This is the roof of a toy gyroscope's rotor chamber, and it carries the motor. Datum: motor axis, top face z = 0, front −y, mm. The motor stands shaft down: can 20 across, 15 over flats, 25 long, nose 6, with a 5.5 coupling that must pass through. The rotor is 85 across and comes up to z = −4.7, its hub to z = −2. At (±34.3, ±34.3), the base has seats 4.88 wide from z = −15.75 to −16.95, with screws from below; two guard eyes, each 5.25 high, stack above each, the upper 4.9 across its six flats and the lower 4.8. The head's rim is at z = 16.5, its screws at (±18, −2.6) and (0, 17), and it must clamp the motor. The chest cover has 4.1 holes at (±35.2, −21) and a loop at y = −40.3, and comes off without tools. Rear covers, the shoulders, screw on at (±12.3, 26.5), z = 6, and have 2.8 holes at (±22.6, 8.6). A slide switch sits at y = 35, z = 7, with 2 mm holes 15 apart, under a plate that snaps on and is 1.5 thick at its hooks. Four arms, channels 8 wide inside that each carry a lead, reach over the roof's edge at x = ±24.7, from y = ±28.9 outward. 50,000 a year.

The motor has to line up with a bearing in the base, so everything that places it is in one ABS moulding. Its nose sits in a 6.08 mm hole, which also lets the coupling through. A 24 mm neck surrounds the can, and ribs 15.2 mm apart on its flats stop it turning.

The bosses for the head's screws end at z = 16.2, 0.3 mm short of the head. Tightening therefore presses the head on the motor and not on the bosses.

Four spigots taper from 5.0 to 4.8 mm, so the guard eyes slide on easily and grip at the end. Their tips enter the base by 1.2 mm.

A springy hook at the front catches the chest's loop and is pressed back to free it. Its flanks lean by 3°, and the mould's core reaches under the barb through a window, so no slide is needed. The tower between neck and covers is hollow, to keep walls near 1.5 mm. Only the two blocks beside the slot for the motor's leads stay solid, 3.7 to 5.1 mm thick: they may sink, which the chest hides, and they lengthen the cooling. The slot should therefore grow from 2.4 to 6.6 mm wide, just short of the ribs on the motor's flat, which leaves 2.1 mm of each block.

The part in CadQuery (millimetres):

```python
"""Deck. Roof of the rotor chamber, with the motor's socket, the seats of head, chest and shoulders, and the switch housing."""

from math import atan, degrees, radians, tan
import cadquery as cq

WALL, THIN = 1.5, 1.2
DRAFT = 0.7
SHUT_OFF = 3  # the lean of an opening's edges, where the mould's halves shut on each other
CORNER_R, ROOT_R = WALL / 2, 0.5  # inside corners between walls; roots of ribs and bosses, and corners with little room
PLAY = 0.2
GRIP = 0.08  # by which a peg is larger than its hole
PEG_D = 2.6
PILOT_PLAY = 0.08  # by which a locating hole is larger than its spigot
BARB = 0.45  # by which a hook overlaps its ledge
PILOT_D = 1.8
BOSS_D = 4.8
WELL_D = 4.9
DRUM_R, DRUM_H = 45.5, 21
RING_H = DRUM_H / 4
POST_XY, POST_D = 34.3, 7.8
POSTS = [(sx * POST_XY, sy * POST_XY) for sx in (1, -1) for sy in (1, -1)]
POST_SPIGOT = (5, 4.9, 4.8)  # the deck's tapered spigots where they enter upper guard eye, lower guard eye and base
POST_PILOT = 1.2  # by which they enter the base
BOX_Y = 28.8
MOTOR_D = 20
MOTOR_FLATS = 15
MOTOR_NOSE_D = 6
TOWER_H, TOWER_X, TOWER_Y = 10.6, 23.2, (-13.7, 0.5)
BUTTRESS_Y, BUTTRESS_H = (TOWER_Y[0] + 1.2, -4), TOWER_H - 0.6
SPINE_X, SPINE_Y, NECK_R, CHIN_Z = 17, 20.5, 12, 16.5
ARM_X, ARM_W, ARM_Z = 24.7, 10.4, 1.7
ARM_BACK = BOX_Y + 0.1
CHEST_EYE = (35.2, -21)
REAR_EYE, REAR_EYE_H, REAR_PEG = (12.3, 26.5), 6, (22.6, 8.6)
EYE_PEG_D, EYELET_H = 4.2, 3.3
HOOK_Y, HOOK_W, LOOP_H = 40.3, 5, 2
HOOK_T, HOOK_FOOT = 1, -2.7
HOOK_TOP = LOOP_H + 2.4
HOOK_TIP = (HOOK_W / 2 - (HOOK_TOP + WALL / 2) * tan(radians(SHUT_OFF)), HOOK_TOP)  # its flanks lean in from the middle of the deck
SWITCH_Y = 35
SWITCH_Z = 7
SWITCH_HOLES = 15
SWITCH_HOLE_D = 2
PACK_X, PACK_W, PACK_H = 17.6, 9, 9.5
PACK_HOOK_X, PACK_HOOK_W, PACK_HOOK_ROOT = 14.3, 3.6, 4.6
HEAD_SCREWS = [(18, -2.6), (-18, -2.6), (0, 17)]
HEAD_DRAW = 0.3  # left under the head's wells, so that its screws clamp the motor


def pad(xs, ys, span, r=0, draft=DRAFT):
    """A rectangular pad or pocket."""
    outline = cq.Sketch().rect(abs(xs[1] - xs[0]), abs(ys[1] - ys[0]))
    if r:
        outline = outline.vertices().fillet(r)
    plane = cq.Workplane("XY", origin=(sum(xs) / 2, sum(ys) / 2, span[0]))
    return plane.placeSketch(outline).extrude(span[1] - span[0], taper=draft)


def slab(points, span, r):
    """A pad or pocket of any straight-sided outline."""
    outline = cq.Sketch().face(cq.Wire.makePolygon(points, close=True)).vertices().fillet(r)
    return cq.Workplane("XY", origin=(0, 0, span[0])).placeSketch(outline).extrude(span[1] - span[0], taper=DRAFT)


def boss(spots, d, span, draft=DRAFT):
    """Round bosses, or cored holes; they narrow by the draft on the way from span[0] to span[1]."""
    height = abs(span[1] - span[0])
    base, way = cq.Vector(0, 0, span[0]), cq.Vector(0, 0, 1 if span[1] > span[0] else -1)
    if draft:
        solid = cq.Solid.makeCone(d / 2, d / 2 - height * tan(radians(draft)), height, base, way)
    else:
        solid = cq.Solid.makeCylinder(d / 2, height, base, way)
    return cq.Workplane("XY").pushPoints(spots).eachpoint(lambda spot: solid.moved(spot), True)


def peg(spots, d, span):
    """Pegs for a press fit: no draft, and a lead-in at the free end."""
    lead = 0.3 if span[1] > span[0] else -0.3
    return boss(spots, d, (span[0], span[1] - lead), 0).add(boss(spots, d, (span[1] - lead, span[1]), 30))


def socket(spots, d, span):
    """Round holes with a lead-in at the mouth."""
    lead = 0.3 if span[1] > span[0] else -0.3
    return boss(spots, d, span, 0).add(boss(spots, d + 0.34, (span[0], span[0] + lead), 30))


def pilot(spots, span):
    """Pilot holes for the tapping screws, on tapered pins."""
    lead = 0.3 if span[1] > span[0] else -0.3
    return boss(spots, PILOT_D + 0.08, span, 0.6).add(boss(spots, PILOT_D + 0.42, (span[0], span[0] + lead), 32))


def wedge(low, high, span):
    """Lofts one straight-sided outline to another."""
    wires = [cq.Wire.makePolygon([(x, y, z) for x, y in outline], close=True) for outline, z in zip((low, high), span)]
    return cq.Workplane(obj=cq.Solid.makeLoft(wires, True))


def corners(xs, ys):
    return [(xs[0], ys[0]), (xs[1], ys[0]), (xs[1], ys[1]), (xs[0], ys[1])]


def both(*spots):
    """The spots and their mirror images across x = 0, in order round an outline."""
    return [*spots, *[(-x, y) for x, y in reversed(spots)]]


def wide(half, middle=0):
    return middle - half, middle + half


def level(z):
    """Picks the edges that lie at this height."""
    return lambda edge: edge.BoundingBox().zmin > z - 0.01 and edge.BoundingBox().zmax < z + 0.01


spigot_end = RING_H - POST_PILOT - DRUM_H
deck = (
    cq.Workplane("XZ")
    .polyline([(0, 0), (DRUM_R - 0.5, 0), (DRUM_R - 0.07, -0.45), (DRUM_R, -RING_H), (DRUM_R - WALL + 0.07, -RING_H), (DRUM_R - WALL, -WALL), (0, -WALL)])
    .close()
    .revolve(360, (0, 0, 0), (0, 1, 0))
)
deck = deck.edges().filter(level(-WALL)).fillet(CORNER_R)
deck = (
    deck.union(boss(POSTS, POST_D, (-RING_H, 0)))
    .union(boss(POSTS, POST_SPIGOT[0], (-RING_H, RING_H - DRUM_H), degrees(atan((POST_SPIGOT[0] - POST_SPIGOT[1]) / 2 / RING_H))))
    .union(peg(POSTS, POST_SPIGOT[2], (RING_H - DRUM_H, spigot_end)))
    .cut(boss(POSTS, WELL_D + 0.4, (0, -1.2), 25))
    .cut(boss(POSTS, 2.4, (-1.2, -6.6)))
    .cut(pilot(POSTS, (spigot_end, -8)))
)

# tower
deck = deck.union(slab(both((TOWER_X, TOWER_Y[0]), (TOWER_X, TOWER_Y[1]), (SPINE_X, TOWER_Y[1]), (SPINE_X, SPINE_Y)), (0, TOWER_H), r=0.6))
for side in (1, -1):
    # buttresses, with a slope between them
    deck = deck.union(wedge(corners((side * (TOWER_X - 1), side * 38), BUTTRESS_Y), corners((side * (TOWER_X - 1), side * 27.5), BUTTRESS_Y), (0, TOWER_H - 2)))
    for y, foot, knee in zip(BUTTRESS_Y, (39.6, 42.2), (28.6, 30.6)):
        deck = deck.union(wedge(
            corners((side * (TOWER_X - 1), side * foot), wide(1, y)),
            corners((side * (TOWER_X - 1), side * knee), wide(1 - BUTTRESS_H * tan(radians(DRAFT)), y)),
            (0, BUTTRESS_H),
        ))
deck = (
    deck.edges()
    .filter(level(0))
    .filter(lambda edge: abs(edge.Center().x) < 35 and TOWER_Y[0] - 1 < edge.Center().y < SPINE_Y + 1)
    .fillet(ROOT_R)
)

# the hollows of tower and buttresses
for side in (1, -1):
    hollow = wedge(
        corners((side * TOWER_X, side * 37.4), (BUTTRESS_Y[0] + 0.85, BUTTRESS_Y[1] - 0.85)),
        corners((side * (TOWER_X + 0.15), side * 26.9), (BUTTRESS_Y[0] + 1, BUTTRESS_Y[1] - 1)),
        (-WALL, TOWER_H - 2 - WALL),
    )
    deck = deck.cut(hollow.edges("not <Z").fillet(CORNER_R))
deck = deck.cut(slab(
    both((TOWER_X - WALL, TOWER_Y[0] + WALL), (TOWER_X - WALL, TOWER_Y[1] - WALL), (SPINE_X - WALL, TOWER_Y[1] - WALL), (SPINE_X - WALL, SPINE_Y - WALL)),
    (-WALL, TOWER_H - WALL),
    r=CORNER_R,
))

# neck: the motor's socket, with ribs on its flats and a slot for its leads
deck = deck.union(boss([(0, 0)], 2 * NECK_R, (TOWER_H - WALL, -WALL)))
deck = deck.union(boss([(0, 0)], 2 * NECK_R, (TOWER_H, CHIN_Z - HEAD_DRAW - PLAY)))
deck = deck.edges(cq.selectors.NearestToPointSelector((0, 0, TOWER_H))).fillet(ROOT_R)
deck = deck.union(pad(wide(5.4), (TOWER_Y[0] + 0.6, -9), (TOWER_H - WALL, -WALL)))
deck = deck.edges().filter(level(TOWER_H - WALL)).fillet(ROOT_R)
deck = deck.cut(boss([(0, 0)], MOTOR_D + PLAY, (0, CHIN_Z), -DRAFT))
for x, side in ((x, side) for x in (4, -4) for side in (1, -1)):
    deck = deck.union(pad(wide(0.65, x), (side * (MOTOR_FLATS + PLAY) / 2, side * 10.4), (0, TOWER_H)))
deck = (
    deck.cut(pad(wide(1.2), (TOWER_Y[0] - 1, -9), (0, CHIN_Z), draft=-DRAFT))
    .cut(socket([(0, 0)], MOTOR_NOSE_D + PILOT_PLAY, (0, -WALL)))
    .union(boss(HEAD_SCREWS, BOSS_D, (TOWER_H, CHIN_Z - HEAD_DRAW)))
    .cut(pilot(HEAD_SCREWS, (CHIN_Z - HEAD_DRAW, TOWER_H - WALL)))
)

for side in (1, -1):
    # low bars ahead of the chest, and a vent with a low bar behind it
    deck = (
        deck.union(pad(wide(1.5, side * 9.5), wide(0.6, -39.5), (0, 0.5), r=0.4, draft=0))
        .cut(pad(wide(1.1, side * 37), wide(1.6, 7), (0, -WALL), r=0.4, draft=0))
        .union(pad((side * 32.2, side * 37), wide(0.6, 12.5), (0, 0.8), r=0.4, draft=0))
    )
    # a pair of ribs that fit snugly in each arm and hold it upright until it is closed in; its lead runs between them
    inside = ARM_W / 2 - THIN
    rib = [(inside - THIN, 0.2), (inside, 0.2), (inside, 2.6), (inside - 0.25, 3.8), (inside - THIN, 3.8)]
    for end, way in ((end, way) for end in (1, -1) for way in (1, -1)):
        outline = [(side * ARM_X + way * x, end * (ARM_BACK + y)) for x, y in rib]
        deck = deck.union(cq.Workplane("XY").polyline(outline).close().extrude(ARM_Z))

# the pegs of chest and rear shoulders, and the bosses for the shoulders' screws
deck = (
    deck.union(peg(both(CHEST_EYE), EYE_PEG_D, (0, EYELET_H)))
    .cut(boss(both(CHEST_EYE), EYE_PEG_D - 2.2, (-WALL, EYELET_H - THIN)))
    .union(peg(both(REAR_PEG), PEG_D, (0, 2.6)))
    .union(boss(both(REAR_EYE), BOSS_D, (0, REAR_EYE_H)))
    .cut(pilot(both(REAR_EYE), (REAR_EYE_H, -WALL)))
)

# the chest's front hook springs from a U under the deck
deck = deck.cut(pad(wide(HOOK_W / 2 + 1), (-HOOK_Y - 1.2, 2 * HOOK_T - HOOK_Y), (0, -WALL), draft=0))
flank = (
    cq.Workplane("XZ", origin=(0, 2 - HOOK_Y, 0))
    .polyline([(HOOK_W / 2, -WALL / 2), (HOOK_W, -WALL / 2), (HOOK_W, HOOK_TOP), HOOK_TIP])
    .close()
    .extrude(4)
)
front_hook = (
    cq.Workplane("YZ", origin=(-HOOK_W / 2, 0, 0))
    .polyline([(y - HOOK_Y, z) for y, z in (
        (0, HOOK_FOOT), (3.2, HOOK_FOOT), (3.3, -WALL), (2 * HOOK_T, -WALL), (2 * HOOK_T, HOOK_FOOT + 1.1), (HOOK_T + 0.05, HOOK_FOOT + 1.1), (HOOK_T, HOOK_TOP),
        (0.1, HOOK_TOP), (-BARB - 0.1, LOOP_H + 0.5), (-BARB - 0.1, LOOP_H + PLAY), (0, LOOP_H + PLAY))])
    .close()
    .extrude(HOOK_W)
    .cut(flank)
    .cut(flank.mirror("YZ"))
)
deck = deck.union(front_hook)

# switch housing
deck = deck.union(pad(wide(PACK_X), wide(PACK_W / 2, SWITCH_Y), (0, PACK_H), r=0.8))
deck = deck.cut(pad(wide(PACK_X - THIN), wide(PACK_W / 2 - THIN - 0.2, SWITCH_Y), (0, PACK_H), r=0.6, draft=-DRAFT))
deck = (
    deck.edges()
    .filter(level(0))
    .filter(lambda edge: abs(edge.Center().x) < PACK_X + 1 and abs(edge.Center().y - SWITCH_Y) < PACK_W / 2 + 0.1)
    .fillet(ROOT_R)
)
deck = deck.cut(pad(wide(4), wide(1.5, SWITCH_Y - PACK_W / 2), (0, PACK_H), draft=-DRAFT))

# two tapered hooks for the switch plate, each beside a window
ledge = PACK_H + WALL + PLAY
for side in (1, -1):
    deck = deck.cut(pad((side * (PACK_HOOK_X - 0.15), side * (PACK_HOOK_X + 1.3)), wide(PACK_HOOK_ROOT / 2, SWITCH_Y), (0, -WALL), draft=0))
pack_hook = (
    cq.Workplane("XZ", origin=(0, SWITCH_Y + PACK_HOOK_W, 0))
    .polyline([(PACK_HOOK_X + x, z) for x, z in (
        (-1.6, 0), (-0.15, 0), (0, ledge), (BARB + 0.1, ledge), (BARB + 0.1, ledge + 0.3), (-0.15, ledge + 1.5), (-1.1, ledge + 1.5))])
    .close()
    .extrude(2 * PACK_HOOK_W)
    .intersect(pad(wide(PACK_X), wide(PACK_HOOK_ROOT / 2, SWITCH_Y), (0, ledge + 2), draft=SHUT_OFF))
)
deck = (
    deck.union(pack_hook)
    .union(pack_hook.mirror("YZ"))
    .union(boss(both((SWITCH_HOLES / 2, SWITCH_Y)), 3.2, (0, SWITCH_Z)))
    .union(peg(both((SWITCH_HOLES / 2, SWITCH_Y)), SWITCH_HOLE_D + GRIP, (SWITCH_Z, SWITCH_Z + 1.8)))
)

result = deck
```
